Please design the outer half of a two-joint prosthetic finger. Datum: its pivot, a 2 mm pin in the fork below, with y to the back and z toward the tip.

The fork's ears have a radius of 3.7 mm, with inner faces at x = ±4.3 and outer ones at about ±6.5. Below them the fork's front lies at y = -8.5 up to z = -7.5, and slopes back from there to y = -3.2 at z = 1.8. Inside each ear a lip, from x = ±2.2 outward, runs from that front back to y = -3.6 at its top, z = -3.4. Two links, x = ±2.2 to ±4, push on a 2 mm pin at y = 4, z = -3.6, with 65 N each. They curl the tip forward by 90°. Across the fork at y = -5.5, z = -11.2 runs a post of 2.1 mm radius, with a loop of 0.6 mm tendon round its middle.

The finger presses on objects 39.5 mm above the pivot, and takes 30 N backward there when straight. The links must not carry that push. It should look and feel like a fingertip, and end about 45 mm above the pivot. It's used indoors; we need 40 a year.

To keep the backward push off the links, a tongue runs down past the pivot and seats on the fork's post at straight. Taking the force as level, the post bears 30 x 39.5 / 11.2 = 106 N. The seat is hollowed to the post's radius, with a 1.2 mm groove in its middle so that it doesn't crush the tendon's loop.

The tongue is 3.8 mm thick, which leaves 0.3 mm to the link on each side. It has 2.2 mm running bores for pivot and link pin. Between the ears a neck 8 mm wide joins it to the finger.

The finger itself is a smooth run of ellipses, 12.6 mm wide at the root and about 11 near the pad, curved forward. Its lower front is cut back so that it clears the fork when curled.

PA12 powder printing makes shape, tongue and groove in one piece without supports. It is printed on its side, so that the bores come out round.

The part in FreeCAD (millimetres):

```python
"""Fingertip. The pivot, the brief's datum, is at z = 49 here."""

import FreeCAD as App
import Part
from FreeCAD import Vector

RUN_D = 2.2
SIDE_PLAY = 0.3
TENDON_D = 0.6
TIP_PIVOT, LINK_HEAD = (0, 49), (4, 45.4)
TENDON_POST = (-5.5, 37.8)
BLADE_X, LINK_T, EAR_T = 1.9, 1.8, 2.7  # half the middle blade, a link, an ear of the fork
LINK_X = BLADE_X + SIDE_PLAY
EAR_X = LINK_X + LINK_T + SIDE_PLAY
FORK_X = EAR_X + EAR_T
EYE_R = 2.6
POST_R = 2.1
FAIRLEAD_W = 1.2
TIP_ROWS = [  # z, half width, front, back
    (55.5, 6.3, -5.2, 5.8), (60, 6, -5.2, 5.9), (65, 5.7, -4.9, 6.2), (71, 5.4, -3.8, 6.8), (78, 5.5, -4.8, 6.2),
    (84, 5.5, -6.1, 4.6), (88.5, 5, -6.5, 2.8), (91.8, 3.7, -6, 0.9), (93.5, 2.1, -4.9, -0.9), (94.1, 0.6, -3.6, -2.4)]
TIP_FLAT_Y = -3.2
TIP_CREASE_Z = 65
NECK_BACK = 2.4
TONGUE_END = TENDON_POST[1] - 0.5  # at straight the tongue seats on the tendon's post, so that a push on the tip does not load the links
TONGUE = [(-4.8, 58), (-4.8, 48), (-3.6, TONGUE_END), (0, TONGUE_END), (5, 48), (5, 58)]


def across(point, d, x0, x1):
    """A round bar along x through a point (y, z)."""
    return Part.makeCylinder(d / 2, x1 - x0, Vector(x0, *point), Vector(1, 0, 0))


def plate(points, half, corner, radius):
    """A plate across x with an outline of points (y, z), one corner of it rounded."""
    outline = Part.makePolygon([Vector(-half, y, z) for y, z in points + points[:1]])
    solid = Part.Face(outline).extrude(Vector(2 * half, 0, 0))
    middle = Vector(0, *corner)
    edges = [e for e in solid.Edges if e.CenterOfMass.distanceToPoint(middle) < 1e-3]
    return solid.makeFillet(radius, edges)


sections = []
for z, half, front, back in TIP_ROWS:
    ellipse = Part.Ellipse(Vector(0, 0, 0), half, min(half, (back - front) / 2)).toShape()
    turn = 90 if z == TIP_ROWS[-1][0] else 0  # the seam ends at the back of the small top circle
    ellipse.Placement = App.Placement(Vector(0, (front + back) / 2, z), App.Rotation(Vector(0, 0, 1), turn))
    sections.append(Part.Wire([ellipse]))
tip = Part.makeLoft(sections, True, False, False, 8)

# the crease in front, which clears the fork
hollow = [(TIP_FLAT_Y, 0), (TIP_FLAT_Y, TIP_CREASE_Z - 1.5), (2 * TIP_FLAT_Y, TIP_CREASE_Z + 1.5), (2 * TIP_FLAT_Y, 0)]
tip = tip.cut(plate(hollow, FORK_X, hollow[1], 4))

tongue = plate(TONGUE, BLADE_X, TONGUE[3], 2)
tongue = tongue.fuse(across(LINK_HEAD, 2 * EYE_R, -BLADE_X, BLADE_X)).removeSplitter()
tongue = tongue.cut(across(TENDON_POST, 2 * POST_R, -FORK_X, FORK_X))
tip = tip.fuse(tongue).removeSplitter()

tip = tip.cut(across(TENDON_POST, 2 * (POST_R + TENDON_D + SIDE_PLAY), -FAIRLEAD_W / 2, FAIRLEAD_W / 2))  # room for the tendon's loop

neck_x = EAR_X - SIDE_PLAY
neck_y = TIP_FLAT_Y + 0.4
neck_z = TIP_PIVOT[1] + 2
neck = Part.makeBox(2 * neck_x, NECK_BACK - neck_y, TIP_ROWS[0][0] - neck_z, Vector(-neck_x, neck_y, neck_z))
tip = tip.fuse(neck).removeSplitter()  # neck between the fork's ears

for point in (TIP_PIVOT, LINK_HEAD):
    tip = tip.cut(across(point, RUN_D, -FORK_X, FORK_X))

result = tip
Part.show(result)
```
